We need the floor of a ball hopper. It carries 100 table tennis balls (40 mm, 3 N in all) and must bring every one to the feeder by gravity.

Datum: the hopper's middle at ground level, y rearward, z up.
- Hopper inside: x ±139, y −136 to 149, corner radii 58 in front and 41 behind.
- It hangs from four hopper posts that end at z = 176, at (±80, −128) and (±101, 136), piloted for 3.5 mm screws.
- Feeder inlet: sill at y = 96.5, z = 63, between x = −58 and −12. The feeder's housing fills x −94 to 46 behind it.
- The skirt below meets this part at z = 67, with screws coming up at (±120, −35) and (±120, 45). It hangs from them, about 5 N with its electronics, when the robot is lifted or hung on a table.
- Two 12 mm square steel posts pass at (±55, −128).

Electronics lie underneath. 10,000 a year.

Balls must roll to one sill from anywhere, so the floor is a lopsided funnel. It falls from a rim at z = 170 to a ramp 46 mm wide, sloped 16° and ending at the sill. The long front side still falls at about 27°.

Beside the feeder's housing a plain funnel misses this. Just behind y = 96.5 it falls toward the housing's flanks but not forward, and along them even 3 to 4° rearward, so a ball can come to rest there. The floor on both sides of the notch therefore rises rearward from y = 96.5 at 15° until it meets the funnel or the rim: a lift of about 3 mm beside the housing and up to 5 mm near the rim, skin and all. In the rear corners this leaves a flat on the rim, 2 mm thick and up to 8.5 mm wide. A ball against the hopper's wall has its middle 20 mm in, so none can rest there.

With only 3 N of balls to carry, and about 5 N of skirt under the legs, a skin of 2.3 to 3.1 mm in ABS is enough. Injection moulding forms funnel, posts and legs in one piece.

Four hollow posts rise to z = 176 to meet the hopper's. Their screws go in from below, through 7.6 mm wells, so no heads lie among the balls. Four legs reach down to z = 67 and take the skirt's screws in 12 mm deep pilots. The legs are cored from above, which keeps their walls near 2 mm instead of leaving solid columns that would sink.

A notch from x = −94 to 46 clears the feeder, and two 16 mm wide notches in the front edge pass the steel posts.

CAD program (build123d, mm):

```python
"""Hopper floor."""

import math
from build123d import *

WALL, DRAFT, DEEP_DRAFT = 2.5, 1.0, 0.6
BIG_PILOT, BIG_CLEAR, BIG_WELL = 2.7, 3.9, 7.6  # for ST3.5 screws
HOPPER_X = 143
HOPPER_FRONT = -140
HOPPER_REAR = 153
FRONT_R, REAR_R = 62, 45
SEAM_Z = 67
FLOOR_RIM_Z, FLOOR_LOW_Z, FLOOR_POST_Z, FLOOR_GAP = 170, 63, 176, 4.3
FLOOR_SUMP, SUMP_SLOPE = (-58, -12, 56.5, 102), 16  # a ramp down to the sill of the feeder's inlet
FLOOR_NOTCH = (-94, 46, 96.5)  # round the feeder
FLANK_SLOPE = 15  # beside the notch the floor rises rearward, so that no ball rests against the feeder's housing
FLOOR_POSTS = [(s * x, y) for s in (-1, 1) for x, y in ((80, -128), (101, 136))]
FLOOR_LEGS = [(s * 120, y) for s in (-1, 1) for y in (-35, 45)]
LEG_TIP_Z = SEAM_Z + 12
PEG_X, PEG_Y = 55, -128
POST_W = 12
POSTS = [(s * PEG_X, PEG_Y) for s in (-1, 1)]
AXES = {"x": Vector(1, 0, 0), "y": Vector(0, 1, 0), "z": Vector(0, 0, 1)}


def slope(degrees):
    return math.tan(math.radians(degrees))


def level(axis, w):
    """The sketch plane square to an axis at w. Its coordinates are (y, z), (x, z) or (x, y)."""
    return {"x": Plane.YZ.offset(w), "y": Plane.XZ.offset(-w), "z": Plane.XY.offset(w)}[axis]


def line_of(corners, closed=True):
    """A wire through corners (u, v) or (u, v, radius)."""
    spots, turns = [Vector(c[0], c[1]) for c in corners], []
    for k, (corner, p) in enumerate(zip(corners, spots)):
        if len(corner) < 3 or not corner[2]:
            turns.append((p, None, p))
            continue
        a, b = (spots[k - 1] - p).normalized(), (spots[(k + 1) % len(spots)] - p).normalized()
        half = math.radians(a.get_angle(b)) / 2
        run = corner[2] / math.tan(half)
        turns.append((p + a * run, p + (a + b).normalized() * (corner[2] / math.sin(half) - corner[2]), p + b * run))
    edges = []
    for k, (start, middle, end) in enumerate(turns):
        if middle is not None:
            edges.append(Edge.make_three_point_arc(start, middle, end))
        if closed or k + 1 < len(turns):
            edges.append(Edge.make_line(end, turns[(k + 1) % len(turns)][0]))
    return Wire(edges)


def outline(corners):
    return Face(line_of(corners))


def both_sides(half):
    return half + [(-c[0], *c[1:]) for c in reversed(half)]


def oblong(u0, u1, v0, v1, r=0):
    return outline([(u0, v0, r), (u1, v0, r), (u1, v1, r), (u0, v1, r)])


def prism(axis, profile, start, end, draft=DRAFT):
    """The profile drawn at start and extruded to end, narrowing by the draft."""
    face, run = profile.moved(level(axis, start).location), AXES[axis] * (end - start)
    face = face if face.normal_at().dot(run) > 0 else -face
    return Solid.extrude_taper(face, run, draft) if draft else Solid.extrude(face, run)


def block(x0, x1, y0, y1, z0, z1):
    return prism("z", oblong(x0, x1, y0, y1), z0, z1, 0)


def peg(axis, at, d, root, tip, draft=DEEP_DRAFT):
    """A boss or a cored hole from root to tip, d across at its tip."""
    plane = Plane(level(axis, root).from_local_coords(at), z_dir=AXES[axis] * (tip - root))
    length = abs(tip - root)
    return Solid.make_cone(d / 2 + length * slope(draft), d / 2, length, plane) if draft else Solid.make_cylinder(d / 2, length, plane)


def pin(axis, at, d, start, end):
    return peg(axis, at, d, start, end, 0)


def pilot(axis, at, d, mouth, floor):
    """A cored hole for a thread-forming screw, d across at its mouth."""
    return peg(axis, at, d - 2 * abs(floor - mouth) * slope(DEEP_DRAFT), mouth, floor)


def join(*solids):
    add(list(solids))


def cut(*solids):
    add(list(solids), mode=Mode.SUBTRACT)


def round_post(at, gap):
    """The outline of a steel post, with a gap all round."""
    half = POST_W / 2 + gap
    return oblong(at[0] - half, at[0] + half, at[1] - half, at[1] + half)


def floor_rim(inset):
    inset += FLOOR_GAP
    return outline(both_sides([(HOPPER_X - inset, HOPPER_FRONT + inset, FRONT_R - inset), (HOPPER_X - inset, HOPPER_REAR - inset, REAR_R - inset)]))


def floor_flanks(depth):
    """What fills the funnel on both sides of the notch, up to planes that rise rearward from the line of the sill."""
    y, low, rise = FLOOR_NOTCH[2], FLOOR_LOW_Z - 1.2 * depth, slope(FLANK_SLOPE)
    rim, solids = HOPPER_X - FLOOR_GAP - 2 + depth, []
    for sill, edge in ((FLOOR_SUMP[0] - depth, -rim), (FLOOR_SUMP[1] + depth, rim)):
        # from inside the notch to beyond the rim, along the funnel's section at the sill
        a, b = [(sill + part * (edge - sill), low + part * (FLOOR_RIM_Z - depth - low)) for part in (0.2, 1.1)]
        profile = outline([a, b, (b[0], low), (a[0], low)]).moved(Pos(0, 0, -10 * rise) * level("y", y - 10).location)
        solids.append(Solid.extrude(profile, Vector(0, 70, 70 * rise)))
    return solids


def floor_funnel(depth):
    """The funnel, lowered and widened by about depth; at 0 it is the rolling face, at 2 the underside."""
    x0, x1, y0, y1 = FLOOR_SUMP
    ramp = Pos(0, FLOOR_NOTCH[2], FLOOR_LOW_Z - 1.2 * depth) * Rot(-SUMP_SLOPE, 0, 0) * Pos(0, -FLOOR_NOTCH[2], 0)
    sump = oblong(x0 - depth, x1 + depth, y0 - depth, y1 + depth, 4 + depth).moved(ramp)
    rim = floor_rim(2 - depth).moved(Pos(0, 0, FLOOR_RIM_Z - depth))
    return (Solid.make_loft([sump.outer_wire(), rim.outer_wire()], ruled=True) - floor_flanks(depth)).solid()


def floor_leg_wells():
    return [peg("z", at, BIG_WELL, FLOOR_RIM_Z + 1, LEG_TIP_Z + WALL) for at in FLOOR_LEGS]


def floor_post_wells():
    return [peg("z", at, BIG_WELL, 120, FLOOR_POST_Z - WALL) for at in FLOOR_POSTS]


x0, x1, y = FLOOR_NOTCH
with BuildPart() as floor:
    join(floor_funnel(2), prism("z", floor_rim(0), FLOOR_RIM_Z - 2, FLOOR_RIM_Z, 0))
    join(*[peg("z", at, 11.5, FLOOR_RIM_Z - 3, LEG_TIP_Z) for at in FLOOR_LEGS], *[peg("z", at, 7.5, LEG_TIP_Z, SEAM_Z) for at in FLOOR_LEGS])
    cut(floor_funnel(0))
    for at in FLOOR_POSTS:
        post = peg("z", at, 11.5, 120, FLOOR_POST_Z)
        join(post - (block(-200, 200, -200, 200, 100, FLOOR_RIM_Z - 1) - floor_funnel(1)))
    cut(*floor_leg_wells(), *floor_post_wells())
    cut(*[pilot("z", at, BIG_PILOT, SEAM_Z, LEG_TIP_Z) for at in FLOOR_LEGS], *[pin("z", at, BIG_CLEAR, FLOOR_RIM_Z, FLOOR_POST_Z) for at in FLOOR_POSTS])
    cut(*[prism("z", round_post((x, y - 1), 2), FLOOR_RIM_Z + 1, FLOOR_RIM_Z - 20, 0) for x, y in POSTS])
    cut(prism("z", oblong(x0, x1, y, 200, 3), FLOOR_LOW_Z - 10, FLOOR_RIM_Z + 1, 0))

result = floor.part
```
